The turning part of a gimbal motor: it carries a 4 kg camera, centred up to 100 mm ahead, and 8.5 N m peak. Depths run back from the hub face.

- Camera plate: eight M5 screws on 36 mm; 26 mm spigot, 0.4 mm high.
- Front bearing: 45 x 58 x 7, inner ring 48.6 mm outside, from 5.5 to 12.5 mm; fitted over the hub from the front.
- Cover opening: 45.4 mm, at 2 to 3.5 mm.
- Magnet bell: 32 mm bore, front face at 14.3 mm; eight M2.5 screws on 36 mm from behind, reaching 8.3 mm.
- Rear bearing: 30 x 42 x 7, from 34.5 to 41.5 mm; then an M29 x 0.75 nut.
- Slip ring adapter: 21.96 mm, with a 24 mm collar whose front is at 39.2 mm; behind it, an M25 x 0.75 threaded holder.
- Clear passage without these: 20 mm.
- The shaft ends by 46 mm.

Up to 80 °C; 800 a year.

The front bearing has to pass over the hub, so the hub is 44.8 mm and its journal 44.97 mm, for a bonded ring. Hub and shaft are one piece of 6061 bar. Both journals and the bore are turned in one chucking, which keeps the bearings in line.

A 48.5 mm flange stops the front bearing on one side and carries the bell on the other. Torque therefore goes straight from bell to hub. The bell's M2.5 threads run into the bottoms of the M5 holes, so one circle serves both.

The rear shaft carries only bearing loads. Its neck is 27 mm round the 22 mm bore: 147 N × 21 mm / 1,080 mm³ = 3 MPa, so it could be thinned for weight. The rear journal is 29.98 mm, so the bearing slides on, led by a taper.

The thinnest wall is 1.4 mm, between the outer thread's relief and the M25 thread. It carries the clamping forces of nut and holder, but no motor torque.

CAD program (CadQuery, mm):

```python
"""Hub shaft, turned about Z, with +Z toward the camera. The hub face is at z = 51, so a depth in the brief is 51 - z; z = 0 is the motor's rear mounting face."""

import math
import cadquery as cq

PITCH = {2: 0.4, 2.5: 0.45, 3: 0.5, 5: 0.8}
DRILL_POINT = 118
EDGE, LEAD_IN = 0.2, 0.5
SLIP = 0.04
FILM = 0.03
FLOAT = 0.02
LENGTH = 46
MOUNT_M = 5
SMALL_M = 2.5
BOSS_TOP = LENGTH + 3
FRONT_JOURNAL, FRONT_BEARING_Z = 45, 38.5  # 6809
REAR_JOURNAL, REAR_BEARING_Z = 30, 9.5  # 6806
BEARING_W = 7
FRONT_BEARING_TOP, REAR_BEARING_TOP = FRONT_BEARING_Z + BEARING_W, REAR_BEARING_Z + BEARING_W
HUB_D, HUB_TOP, HUB_BORE = 44.8, BOSS_TOP + 2, 22
REGISTER_D, REGISTER_FLOOR = 26, HUB_TOP - 0.5
HUB_HOLES, HUB_PCD = 8, 36
HUB_TAP, HUB_DRILL = 7, 8.4
FLANGE_D, SHAFT_D, SHAFT_END = 48.5, 32, 5.2
NECK_D, NECK_FROM, NECK_TO = 27, 18.5, 34.2
NUT_M, NUT_PITCH = 29, 0.75  # the thread passes freely through the rear bearing
RELIEF_D, RELIEF_FROM, RELIEF_W, TAPER = 27.8, 8.9, 1.3, 0.8  # thread relief, and the taper that leads onto the journal
SOCKET_D, SOCKET_THREAD, SOCKET_TOP = 25, 10.6, 11.8  # M25 x 0.75 for the magnet holder, which clamps the adapter's collar
SOCKET_CORE = SOCKET_D - NUT_PITCH
BELL_TOP = 36.7


def chamfered(corners):
    """The corners of a closed section, with each chamfer opened into its two ends."""
    points = []
    for k, (d, z, *size) in enumerate(corners):
        for other in (corners[k - 1], corners[(k + 1) % len(corners)]) if size else ():
            part = size[0] / math.hypot((other[0] - d) / 2, other[1] - z)
            points.append((d + (other[0] - d) * part, z + (other[1] - z) * part))
        points += [] if size else [(d, z)]
    return points


def turned(corners):
    """A section of (diameter, z) corners, revolved about Z."""
    points = [(d / 2, z) for d, z in chamfered(corners)]
    return cq.Workplane("XZ").polyline(points).close().revolve(360, (0, 0, 0), (0, 1, 0))


def band(bore, outside, z0, z1):
    return turned([(bore, z0), (outside, z0), (outside, z1), (bore, z1)])


def drill_cone(d):
    return d / 2 / math.tan(math.radians(DRILL_POINT / 2))


def tap_drill(m, drilled):
    """A tap drill from z = 0 downward, running on to a point."""
    core = m - PITCH[m]
    return turned([(0, 0), (core, 0), (core, -drilled), (0, -drilled - drill_cone(core))]).val()


JOURNAL_TOP = FRONT_BEARING_TOP + 0.3
HUB_SHAFT = [(SOCKET_D, SHAFT_END), (NUT_M, SHAFT_END, LEAD_IN), (NUT_M, RELIEF_FROM + RELIEF_W), (REAR_JOURNAL - FLOAT, RELIEF_FROM + RELIEF_W + TAPER),
             (REAR_JOURNAL - FLOAT, REAR_BEARING_TOP), (SHAFT_D - SLIP, REAR_BEARING_TOP, EDGE), (SHAFT_D - SLIP, BELL_TOP),
             (FLANGE_D, BELL_TOP, EDGE), (FLANGE_D, FRONT_BEARING_Z, EDGE), (FRONT_JOURNAL - FILM, FRONT_BEARING_Z), (FRONT_JOURNAL - FILM, JOURNAL_TOP),
             (HUB_D, JOURNAL_TOP + LEAD_IN), (HUB_D, HUB_TOP, 0.3), (REGISTER_D, HUB_TOP, EDGE), (REGISTER_D, REGISTER_FLOOR), (HUB_BORE, REGISTER_FLOOR, 0.3),
             (HUB_BORE, SOCKET_TOP, 0.3), (SOCKET_CORE, SOCKET_TOP), (SOCKET_CORE, SOCKET_THREAD), (SOCKET_D, SOCKET_THREAD)]

hub = (
    turned(HUB_SHAFT)
    .cut(band(NECK_D, SHAFT_D, NECK_FROM, NECK_TO))
    .cut(band(RELIEF_D, SHAFT_D, RELIEF_FROM, RELIEF_FROM + RELIEF_W))
)

drill = tap_drill(MOUNT_M, HUB_DRILL)
hub = (
    hub.copyWorkplane(cq.Workplane("XY", origin=(0, 0, HUB_TOP)))
    .polarArray(HUB_PCD / 2, 0, 360, HUB_HOLES)
    .eachpoint(lambda loc: drill.moved(loc), useLocalCoordinates=True, combine="cut")
    .polarArray(HUB_PCD / 2, 0, 360, HUB_HOLES)
    .cskHole(MOUNT_M, MOUNT_M + 2 * EDGE, 90, HUB_TAP)
    .polarArray(HUB_PCD / 2, 0, 360, HUB_HOLES)
    .hole(SMALL_M, HUB_TOP - BELL_TOP)  # the bell's screws come from behind; their tips lie under the load's threads
)

result = hub
```
